- Links a robot's shoulder and elbow, 350 mm apart on upright axes. 500 a year; tooling money is short.
- Datum: shoulder axis and the arm's underside.
- Shoulder reducer, below: turning ring 142, twelve M5 screws from below on a 132 circle. Its grease must stay in.
- Elbow reducer, on top: fixed ring 85, sixteen M4 threads on a 77 circle, open downward. Its face lies 60 to 80 above the shoulder's.
- Two urethane bumpers on M12 studs, below, at 107 along and ±32 across.
- The second arm turns 12 above, its elbow boss (radius 63) 1 above. Its stop lug, 38 wide, reaches 78 from the elbow axis and hangs to 3 above. It must stop at about 148° either way, or optionally at 120°.
- Load at the elbow, at rest: 216 N down and 64 N m of tilt. Sag there: 0.05 mm at most.
- Both ends are closed by covers.

Stiffness and cheap tooling both point to a closed profile: extruded 6063-T6, 144 × 73 mm with 16 mm walls, sawn to 486 mm. Its I is about 4.0 million mm⁴, so the force sags the elbow 0.011 mm and the moment 0.014 mm, holes ignored.

The 132 mm screw circle sets the width. The M5 threads are blind, so grease can't climb into the arm. The rounded lower edge leaves just 0.8 mm beside the outermost threads at their mouths.

The elbow's screws go in from inside. An 88 mm hole in the lower wall lets a driver reach all sixteen, and the 41 mm high hollow takes their heads. Shallow 142 and 85 mm recesses centre the reducers.

Two M8 screw heads, 72 mm behind the elbow axis and 15 to each side, meet the lug at 148°. Moved to two spare threads at the same radius, further round, they stop it at 120°. Four M4 threads in each end hold the covers. The finish is anodising.

CAD program (CadQuery, mm):

```python
"""First arm."""

import math
import cadquery as cq

ARM1_LENGTH = 350
LEAD_IN = 0.5
END_BREAK = 0.4  # chamfer on the outer edges of both sawn ends
PITCH = {3: 0.5, 4: 0.7, 5: 0.8, 6: 1, 8: 1.25, 12: 1.75, 20: 1, 32: 1.5}
CLEARANCE = {3: 3.4, 4: 4.5, 5: 5.5, 6: 6.6, 8: 9, 12: 13.5}  # ISO 273
DRILL_POINT = 140
FLUTE_R = 0.6
END_THREAD = 10
SIZE_32 = dict(d=142, pcd=132, neck=110, neck_pcd=100, screw=5, h=42, ring=15, flange=4, cup=82, teeth=14)
SIZE_25 = dict(d=110, pcd=102, neck=85, neck_pcd=77, screw=4, h=34, ring=12, flange=3, cup=63, teeth=11)
RING_SCREWS = 12
SPLINE_SCREWS = 16
ARM1_REAR, ARM1_CUT, ARM1_W, ARM1_H, ARM1_CORNER = -77, 486, 144, 73, 8
ARM1_FRONT = ARM1_REAR + ARM1_CUT
ARM1_FLUTES = [21.5 + 4 * k for k in range(5)]
ARM1_WALL, ARM1_ROOM_R, ARM1_SEAT, ARM1_RING_THREAD, ACCESS_D = 16, 6, 2, 10.5, 88
CAP_SCREWS = [(i * 61, j * 27) for i in (-1, 1) for j in (-1, 1)]
BUMPERS = [(107, -32), (107, 32)]
BUMPER_STUD = 12
STOP_SCREWS = [(278, -15), (278, 15)]
SPARE_STOP_R, SPARE_STOP_ANGLE = 73.5, 140  # with the stop screws moved to these threads, the elbow stops at 120 degrees


def tan(degrees):
    return math.tan(math.radians(degrees))


def polar(r, degrees):
    return r * math.cos(math.radians(degrees)), r * math.sin(math.radians(degrees))


def circle_of(pcd, count, start=0):
    return [polar(pcd / 2, start + 360 * k / count) for k in range(count)]


STOP_THREADS = STOP_SCREWS + [(ARM1_LENGTH + x, y) for x, y in (polar(SPARE_STOP_R, j * SPARE_STOP_ANGLE) for j in (-1, 1))]


def drilled(*points):
    """A hole of one half section, down from the origin."""
    rim = [(0, points[0][1]), *points]
    return cq.Workplane("XZ").polyline(rim).close().revolve(360, (0, 0), (0, 1)).val()


def tap_drill(size):
    return round(size - PITCH[size] + 0.01, 1)


def tap_drill_depth(size, depth):
    return depth + 2 * PITCH[size]


def plain_hole(d, depth):
    return drilled((d / 2, 0), (d / 2, -depth), (0, -depth))


def seat(d, depth):
    """A bore with its lead-in."""
    return drilled((d / 2 + LEAD_IN, 0), (d / 2, -LEAD_IN), (d / 2, -depth), (0, -depth))


def tapped_hole(size, depth):
    """A blind thread, with its deeper tap drill."""
    core, floor = tap_drill(size) / 2, tap_drill_depth(size, depth)
    return drilled((size / 2, 0), (size / 2, -depth), (core, -depth), (core, -floor), (0, -floor - core / tan(DRILL_POINT / 2)))


def from_above(z, points=((0, 0),)):
    return cq.Workplane("XY", origin=(0, 0, z)).pushPoints(points)


def from_below(z, points=((0, 0),)):
    """Points on a plane that faces down, with its y axis reversed."""
    return cq.Workplane(cq.Plane((0, 0, z), (1, 0, 0), (0, 0, -1))).pushPoints([(x, -y) for x, y in points])


def shifted(points, by):
    return [(x + by[0], y + by[1]) for x, y in points]


def end_edges(part):
    """The outline of both ends of a profile that runs along x."""
    return [e for f in part.faces("<X or >X").vals() for e in f.outerWire().Edges()]


def arm1_bar(width, height, corner):
    return (
        cq.Workplane("YZ", origin=(ARM1_REAR, 0, ARM1_H / 2))
        .rect(width, height)
        .extrude(ARM1_CUT)
        .edges("|X")
        .fillet(corner)
    )


def arm1_profile():
    flutes = (
        cq.Workplane("YZ", origin=(ARM1_REAR, 0, 0))
        .pushPoints([(j * ARM1_W / 2, z) for j in (-1, 1) for z in ARM1_FLUTES])
        .circle(FLUTE_R)
        .extrude(ARM1_CUT)
    )
    room = arm1_bar(ARM1_W - 2 * ARM1_WALL, ARM1_H - 2 * ARM1_WALL, ARM1_ROOM_R)
    return arm1_bar(ARM1_W, ARM1_H, ARM1_CORNER).cut(room).cut(flutes)


ARM1_ENDS = [cq.Plane((x, 0, ARM1_H / 2), (0, way, 0), (way, 0, 0)) for x, way in ((ARM1_REAR, -1), (ARM1_FRONT, 1))]

elbow = (ARM1_LENGTH, 0)
arm = arm1_profile()
arm = arm.newObject(end_edges(arm)).chamfer(END_BREAK)

arm = (
    arm.cut(from_below(0).eachpoint(seat(SIZE_32["d"], ARM1_SEAT), True))
    .cut(from_below(ARM1_SEAT, circle_of(SIZE_32["pcd"], RING_SCREWS)).eachpoint(tapped_hole(5, ARM1_RING_THREAD), True))
    .cut(from_below(0, BUMPERS).eachpoint(plain_hole(BUMPER_STUD, ARM1_WALL), True))
    .cut(from_below(0, [elbow]).eachpoint(seat(ACCESS_D, ARM1_WALL), True))
    .cut(from_above(ARM1_H, [elbow]).eachpoint(seat(SIZE_25["neck"], ARM1_SEAT), True))
    .cut(
        from_above(ARM1_H, shifted(circle_of(SIZE_25["neck_pcd"], SPLINE_SCREWS), elbow))
        .eachpoint(plain_hole(CLEARANCE[4], ARM1_WALL), True)
    )
    .cut(from_above(ARM1_H, STOP_THREADS).eachpoint(seat(8, ARM1_WALL + ARM1_ROOM_R), True))
)
for end in ARM1_ENDS:
    arm = arm.cut(cq.Workplane(end).pushPoints(CAP_SCREWS).eachpoint(tapped_hole(4, END_THREAD), True))

result = arm
```
